A rubber skirt hangs from each end beam of a field robot, and one strip design must serve both ends.

Measure from the middle of the screw line, which lies 20 mm below the top of a 50 mm high beam face. M5 threads in the beam sit at ±50, ±175 and ±225 mm.

At the front, 4 mm gusset plates cover the beam beyond ±240 mm. The skirt crosses both beam and plates and must lie flat, so the step between the plates needs filling. At the rear, a 2 mm rubber sheet 472 mm wide lies on the beam and must be pressed along its whole width.

Loads are the skirt's weight and the drag of leaves. Both ends get wet. Four a year.

Filling the front step fixes the thickness at 4 mm, and that is also stiff enough to spread six M5 screws over the rear rubber. Plain 5052 sheet resists wet leaves without a coating, and a laser cuts outline and holes together, with no fold.

At 472 mm the strip matches the rear skirt's width and leaves 4 mm to each front gusset. At 36 mm high it stays within the beam's face, 2 mm below the top. The holes are 5.5 mm, and the outer ones lie 11 mm from the ends, so the rubber's edges are held. Rounded 3 mm corners keep the strip's ends from digging into the skirt. They do nothing for the long lower edge, over which the rubber bends, so after cutting the edges are deburred and broken by about 0.5 mm on both faces.

The part in build123d (millimetres):

```python
"""Skirt batten."""

from functools import cache
from build123d import *

Z = Vector(0, 0, 1)
CLEAR = {3: 3.4, 4: 4.5, 5: 5.5, 6: 6.6, 8: 9, 10: 11, 12: 13}  # clearance holes, ISO 273
GUSSET_T = 4
SKIRT_SCREW_Y = (-225, -175, -50, 50, 175, 225)
CLAMP_H = 36
REAR_SKIRT = (472, 420)


def block(x, y, z, r=0, along=Axis.Z, mode=Mode.ADD):
    """A box between the limits x, y and z, with its edges along one axis rounded."""
    box = Solid.make_box(x[1] - x[0], y[1] - y[0], z[1] - z[0], Plane((x[0], y[0], z[0])))
    add(box.fillet(r, box.edges().filter_by(along)) if r else box, mode=mode)


def span(size, middle=0):
    return middle - size / 2, middle + size / 2


def pins(points, way, d, length, mode=Mode.ADD):
    add([Solid.make_cylinder(d / 2, length, Plane(p, z_dir=way)) for p in points], mode=mode)


def holes(points, way, d, depth):
    pins(points, way, d, depth, Mode.SUBTRACT)


def strip(length, height, t, screws, d):
    block(span(length), span(height), (0, t), 3)
    holes([(x, 0, 0) for x in screws], Z, d, t)


@cache
def make_skirt_batten():
    """Fills the step between the gussets at the front, and clamps the skirt at the rear."""
    with BuildPart() as part:
        strip(REAR_SKIRT[0], CLAMP_H, GUSSET_T, SKIRT_SCREW_Y, CLEAR[5])
    return part.part


result = make_skirt_batten()
```
